One corner of a small camera drone, 3,000 a year, has to carry a motor, fence its 71 mm propeller against masts and hull sides, add buoyancy down to 30.5 m, and come off with a screwdriver. From the mouth of the hull's socket, x outward and y aft, the rotor's axis stands at (45.9, -6.5) and the hull ends on an arc through (-7.6, 15.6), (-6.9, -0.5), (-1.7, -18.8); the socket is an 11.4 x 8 mm oblong with side wings 18.8 to 21 wide and 4.4 high, holding two M2 threads from below at x -3, 7.5 either side, and three 1 mm leads must reach a plug there, whose flange, 1.5 thick and with the outline of the socket's mouth, is bonded into the arm. The motor is 17.2 across and 10.5 high, with three M2 threads on a 9 mm circle in its underside and a shaft clip projecting there; it runs flooded with sea water, pulls with 1.4 N and reacts up to 21 mN m. The propeller's hub starts 3.9 above the motor's top. A ring 20.6 across and 0.9 thick, with a spigot 18.3 across and 1.1 deep, snaps in round the motor's top and is prised off to clean it.

Flight loads are small, 1.4 x 46 = 64 N mm at the socket, so knocks set the material: glass-filled nylon, with root, ring, strut and motor pod in one moulding and no joints to work loose.

- The ring is 83 mm across, so its outer edge stands 6 mm outside the blade tips; its inner wall clears them by 1.8. It is hollow from below behind 1 mm walls, with a rebate for a strip that closes it into a float. At 30.5 m the sea presses on it with 0.31 MPa, which bends a wall 6 mm high and 1 thick with 0.31 x 6² x 6 / 8 = 8.4 MPa, about a tenth of what the wet nylon bears.
- One strut, up to 14 wide, carries the pod. Two ribs under it stiffen it and form a 3.6 mm channel for the leads.
- The pod's bore of 18.4 leaves the motor at least 0.5 all round. Its floor has three screw holes, an opening for the clip and a drain, so water doesn't stay in.
- The root grips the socket's wings between ribs, so the two screws don't take the twist alone.

Channel, ring and screw recesses all open downward, for a straight draw. The root's hollow opens toward the hull, and takes a slide.

The part in CadQuery (millimetres):

```python
"""Front left arm.

The origin lies 7 mm inboard of the socket's mouth, on the socket's middle plane: x points outward, y aft, z up.
Rotor, seam, root and socket are given in the hull's plan, from which this frame is turned by the heading.
"""

import math
import cadquery as cq

DRAFT = 0.7                                 # degrees on moulded walls
SLOPE = math.tan(math.radians(DRAFT))
BOND = 0.05                                 # a side, in bonded seats
M2_HOLE = 2.3
HEAD_ROOM = 4.4
SHOULDER, CROWN = 0.6, 1.1                  # how full the oval sections are
RING_RIB = 1.2
ROTOR, GUARD_R, STRUT_ANGLE = (75.8, -58.7), 41.5, 141.5
STRUT = [(4, 3.8), (10.3, 5.9), (16, 7), (23, 7), (31, 6), (38, 4.8)]               # radius, half width
SEAM = [(33.1, -19.6), (28.2, -35), (26.8, -54)]
ROOT = [((30, -13), (23, -59), 10.8), ((33.2, -19.6), (27.2, -54.3), 7.7), ((37, -23.2), (30, -52.5), 6.2),   # rear edge, front edge, half height
        ((41.6, -25.6), (32.5, -52.5), 5), ((47, -26.5), (34.3, -53.7), 4), ((52, -25.6), (36.5, -57), 3.3)]
SOCKET_AT, HEADING, SOCKET_L = (28.3, -34.5), -20, 7
POCKET, HOLLOW = ((-2, 7.4), 1.4), (13, 353)
FUNNEL = [((-6, 17), (0, -21), 9.2), ((-0.3, 14.2), (5.2, -17.3), 6.3), ((4.3, 12.1), (7.6, -14.8), 4.8),     # along and across the socket
          ((9.3, 11.4), (9.3, -14), 3.6), ((13, 11), (10.3, -13.6), 2.6)]
GUARD_T, GUARD_TOP, GUARD_BOTTOM = 4.2, 5, -3.5
GUARD_WALL, GUARD_STRIP_W, GUARD_STRIP_T = 1.0, 2.4, 1.1   # a strip, bonded in a rebate, shuts each guard into a stiff float
STRUT_UP, STRUT_DOWN = 1.3, 0.5
STRUT_FOOT = (1.2, 0.9)                     # the ledge where a strut meets its guard: length less 0.5, width beyond the strut
CHANNEL_W, SPINE_WALL, CHANNEL_ROOF, ROOT_POCKET_L = 3.6, 1.0, -0.2, 5    # lead channel under the strut
SPINE_BOTTOM, SPINE_RUN_OUT = -6.5, 5       # the channel's walls run on under the guard into the root
POD_R, POD_BOTTOM = 10.3, -14.2
POD_WALL, POD_FLOOR, POD_FLOOR_T = 1.1, -11, 1.5
POD_CATCH, POD_CATCH_X = (3, 0.38, 0.5), -1.6   # the pod ring, round the motor's top, snaps under two ledges (width, reach, height) that lie off centre to key it
POD_WINDOW_TOP, POD_WINDOW_R, DRAIN_W, DRAIN_TOP, DRAIN_ANGLE = -7.8, 7.6, 1.6, -10.2, 160
CLIP_HOLE_D = 4.8
SPIGOT = (8.9, 5.5)
PLUG_FLANGE_T = 1.5
SOCKET_WALL, WINGS, ARM_SCREW_Y, ARM_SCREW_BACK, ARM_SCREW_SEAT = 1.2, (18.8, 4.4), 7.5, 3, -3.9
WING_FLARE = (21, 2.2)                      # this wide, so far behind the mouth: 1.5 of wall all round each insert
ARM_PLAY = 0.12
HEAD_GAP = 3.8                              # the counterbore of a front arm's forward screw opens this wide into the seam
MOUNT_PCD = 9
SOCKET = (SPIGOT[0] + 2 * SOCKET_WALL + 0.1, SPIGOT[1] + 2 * SOCKET_WALL + 0.1)
POD_BORE = POD_R - POD_WALL
BOTH = (1, -1)
ARM_SCREWS = [(SOCKET_L - ARM_SCREW_BACK, s * ARM_SCREW_Y) for s in BOTH]


def along(x):
    return cq.Workplane("YZ", origin=(x, 0, 0))


def loft(sections, ruled=False):
    return cq.Workplane(obj=cq.Solid.makeLoft(sections, ruled))


def placed(part, location):
    return cq.Workplane(obj=part.val().moved(location))


def arch(a, b):
    """Control points of half a full oval, 2a wide and b high, whose feet lean in."""
    foot = a - SLOPE * abs(b)
    return [(a, 0), (foot, b), (SHOULDER * a, CROWN * b), (-SHOULDER * a, CROWN * b), (-foot, b), (-a, 0)]


def oval(workplane, a, up, down):
    return workplane.bezier(arch(a, up)).bezier(arch(a, -down)[::-1]).wire().val()


def chord_oval(start, end, height):
    """An upright oval between two points of the plan."""
    a, b = cq.Vector(*start, 0), cq.Vector(*end, 0)
    way = (a - b).normalized()
    plane = cq.Plane((a + b) * 0.5, way, way.cross(cq.Vector(0, 0, 1)))
    return oval(cq.Workplane(plane), (a - b).Length / 2, height, height)


def drafted(workplane, width, height, depth, corner=0.0, draft=DRAFT):
    """A block that widens away from its workplane."""
    sections = []
    for offset in (0, depth):
        grow = abs(offset) * math.tan(math.radians(draft))
        wire = workplane.workplane(offset=offset).rect(width + 2 * grow, height + 2 * grow).val()
        if corner:
            wire = wire.fillet2D(corner + grow, wire.Vertices())
        sections.append(wire)
    return loft(sections)


def turned(*corners):
    """A section (radius, z), revolved about z."""
    return cq.Workplane("XZ").polyline(corners).close().revolve(360, (0, 0, 0), (0, 1, 0))


def root_skin():
    """The arm's root between its seam and its guard, solid."""
    seam = cq.Edge.makeThreePointArc(*[cq.Vector(x, y, 0) for x, y in SEAM])
    outboard = cq.Workplane(origin=seam.arcCenter().toTuple()).cylinder(60, seam.radius())
    return loft([chord_oval(*row) for row in ROOT]).intersect(outboard)


def socket_section(x, grow, span=WINGS[0]):
    """A stadium with a rounded wing on either side."""
    r, c = SOCKET[1] / 2 + grow, (SOCKET[0] - SOCKET[1]) / 2
    a, b, k = span / 2 + grow, WINGS[1] / 2 + grow, 1 + grow
    meet = c + math.sqrt(r ** 2 - b ** 2)
    return (
        along(x)
        .moveTo(-c, r).lineTo(c, r).radiusArc((meet, b), r)
        .lineTo(a - k, b).radiusArc((a, b - k), k)
        .lineTo(a, k - b).radiusArc((a - k, -b), k)
        .lineTo(meet, -b).radiusArc((c, -r), r)
        .lineTo(-c, -r).radiusArc((-meet, -b), r)
        .lineTo(k - a, -b).radiusArc((-a, k - b), k)
        .lineTo(-a, b - k).radiusArc((k - a, b), k)
        .lineTo(-meet, b).radiusArc((-c, r), r)
        .close().val()
    )


def socket_sections(length, grow):
    """The socket's outside, from its mouth back."""
    span, flare = WING_FLARE
    return [socket_section(SOCKET_L - back, grow + back * SLOPE * 0.8, width) for back, width in ((0, WINGS[0]), (flare, span), (length, span))]


def arm_room():
    """The hollow of an arm's root, with ribs that grip the socket's wings and stop the plug."""
    start, seat = SOCKET_L - ARM_SCREW_BACK - 3.2, SOCKET_L + 0.1 + PLUG_FLANGE_T
    room = loft([chord_oval(*row) for row in FUNNEL], ruled=True)
    for s in BOTH:
        for width, z in ((6.2, -7), (RING_RIB, 7)):
            room = room.cut(drafted(cq.Workplane("YZ", origin=(start, s * ARM_SCREW_Y, z)), width, 10.4, 20))
    return room.union(loft([socket_section(seat, ARM_PLAY - 0.04), *socket_sections(18, ARM_PLAY - 0.02)], ruled=True))


def pod_window(width, top, angle):
    """Open to the underside of the pod."""
    window = drafted(cq.Workplane(origin=(POD_WINDOW_R + 2, 0, top)), 4, width, -8)
    return window.rotate((0, 0, 0), (0, 0, 1), angle)


def catches(*section, wider=0.0):
    """This section (radius, z), turned about the pod's axis, at the pod ring's two catches."""
    return turned(*section).intersect(
        drafted(cq.Workplane(origin=(POD_CATCH_X, 0, 0.5)), POD_CATCH[0] + wider, 30, -16, draft=0.55)
    )


def catch_slots():
    """They run from under the ledges down through the pod's floor."""
    top, lean, inner = -POD_CATCH[2], -0.8 * SLOPE * POD_BOTTOM, POD_BORE - 1.2
    return catches((inner, top), (POD_BORE, top), (POD_BORE + lean, top + POD_BOTTOM), (inner - lean, top + POD_BOTTOM), wider=0.1)


def guard():
    """Ring, strut and motor pod about the rotor's axis, x along the strut toward the hull."""
    outer, inner = GUARD_R, GUARD_R - GUARD_T
    crown_z, middle = GUARD_TOP - GUARD_T / 2, GUARD_R - GUARD_T / 2
    up, down = crown_z * SLOPE, -GUARD_BOTTOM * SLOPE
    ring = (
        cq.Workplane("XZ")
        .polyline([(inner + up, crown_z), (inner, 0), (inner + down, GUARD_BOTTOM), (outer - down, GUARD_BOTTOM), (outer, 0), (outer - up, crown_z)])
        .threePointArc((middle, GUARD_TOP), (inner + up, crown_z))
        .close()
        .revolve(360, (0, 0, 0), (0, 1, 0))
    )
    strut = loft([oval(along(r), half, STRUT_UP, STRUT_DOWN) for r, half in STRUT])
    half = CHANNEL_W / 2 + SPINE_WALL + 0.1
    spine = loft(
        [along(r).polyline([(-half, 0.1), (half, 0.1), (half + z * SLOPE, z), (-half - z * SLOPE, z)]).close().val()
         for r, z in ((POD_R - 1, POD_FLOOR), (POD_R + 7, SPINE_BOTTOM), (outer - 1, SPINE_BOTTOM), (outer + SPINE_RUN_OUT, GUARD_BOTTOM - 0.9))],
        ruled=True,
    )
    foot = (
        cq.Workplane(origin=(inner - STRUT_FOOT[0] / 2, 0, 0.1))
        .rect(STRUT_FOOT[0] + 1, 2 * (STRUT[-1][1] + STRUT_FOOT[1]))
        .extrude(-2.8)
    )
    part = ring.union(strut).union(spine).union(foot)
    part = part.cut(cq.Workplane().circle(POD_R + BOND).extrude(3))                    # room for the pod ring
    part = part.union(cq.Solid.makeCone(POD_R + POD_BOTTOM * SLOPE, POD_R, -POD_BOTTOM, cq.Vector(0, 0, POD_BOTTOM)))
    part = part.cut(cq.Solid.makeCone(POD_BORE + POD_FLOOR * SLOPE, POD_BORE, -POD_FLOOR, cq.Vector(0, 0, POD_FLOOR)))
    _, reach, height = POD_CATCH
    part = part.union(catches((POD_BORE + 0.3, 0), (POD_BORE - 0.1, 0), (POD_BORE - reach, 0.2 - height), (POD_BORE - reach, -height), (POD_BORE + 0.3, -height)))
    floor = cq.Workplane(origin=(0, 0, POD_FLOOR - POD_FLOOR_T))
    return (
        part
        .cut(floor.circle(POD_BORE - 0.2).extrude(-3))                                 # skirt round the screw heads
        .cut(cq.Workplane(floor.plane).circle(CLIP_HOLE_D / 2).extrude(2))
        .cut(cq.Workplane(floor.plane).polarArray(MOUNT_PCD / 2, 60, 360, 3).circle(M2_HOLE / 2).extrude(2))
        .cut(pod_window(CHANNEL_W, POD_WINDOW_TOP, 0))
        .cut(pod_window(DRAIN_W, DRAIN_TOP, DRAIN_ANGLE))
        .cut(catch_slots())
    )


def lead_way():
    """The channel under the strut and on through the guard into the root, in the guard's frame."""
    inner = GUARD_R - GUARD_T
    channel = drafted(cq.Workplane(origin=((POD_R + 0.1 + inner) / 2, 0, CHANNEL_ROOF)), inner - POD_R - 0.1, CHANNEL_W, -14)
    passage = drafted(cq.Workplane(origin=(inner + 1, 0, CHANNEL_ROOF)), 6, CHANNEL_W + 0.01, -14, corner=1)
    (start, end), top = POCKET
    pocket = drafted(                                                                  # where the leads turn toward the plug
        cq.Workplane(origin=(inner + 1.3 + ROOT_POCKET_L / 2, (start + end) / 2, top)), ROOT_POCKET_L, end - start, -14, corner=1
    )
    return channel.union(passage).union(pocket)


def guard_hollow():
    """The guard is hollow from below, but for where the strut meets it; a rebate stops the strip."""
    half_slot, middle, (first, last) = GUARD_T / 2 - GUARD_WALL, GUARD_R - GUARD_T / 2, HOLLOW
    top = GUARD_TOP - GUARD_WALL - 0.1 - half_slot
    lean, ledge, rebate = half_slot - 9 * SLOPE, GUARD_BOTTOM + GUARD_STRIP_T, GUARD_STRIP_W / 2 + BOND
    wall = [(lean, top), (lean + (top - ledge) * SLOPE, ledge), (rebate, ledge), (rebate, top - 9)]
    return (
        cq.Workplane("XZ")
        .polyline([(middle - x, z) for x, z in wall] + [(middle + x, z) for x, z in reversed(wall)])
        .threePointArc((middle, top + lean), (middle - lean, top))
        .close()
        .revolve(last - first, (0, 0, 0), (0, 1, 0))
        .rotate((0, 0, 0), (0, 0, 1), first)
    )


def head_gap():
    """Opens the counterbore of the front arm's forward screw into the seam, which passes too close to leave a wall."""
    x, y = ARM_SCREWS[1]
    return drafted(cq.Workplane(origin=(x - HEAD_ROOM / 2, y, ARM_SCREW_SEAT)), HEAD_ROOM, HEAD_GAP, -12)


def arm_piece():
    """Root, guard, strut and pod in one moulding."""
    own = cq.Location((*SOCKET_AT, 0), (0, 0, 1), HEADING).inverse
    at = own * cq.Location((*ROTOR, 0), (0, 0, 1), STRUT_ANGLE)
    part = (
        placed(root_skin(), own)
        .cut(placed(cq.Workplane().cylinder(30, GUARD_R - GUARD_WALL / 2), at))
        .union(placed(guard(), at))
        .cut(placed(guard_hollow(), at))
        .cut(arm_room())
        .cut(placed(lead_way(), at))
    )
    for x, y in ARM_SCREWS:
        part = part.cut(cq.Solid.makeCone(HEAD_ROOM / 2 + 6 * SLOPE, HEAD_ROOM / 2, 6, cq.Vector(x, y, ARM_SCREW_SEAT - 6)))
        part = part.cut(cq.Workplane(origin=(x, y, ARM_SCREW_SEAT)).circle(M2_HOLE / 2).extrude(2.5))
    return part.cut(head_gap())


result = arm_piece()
```
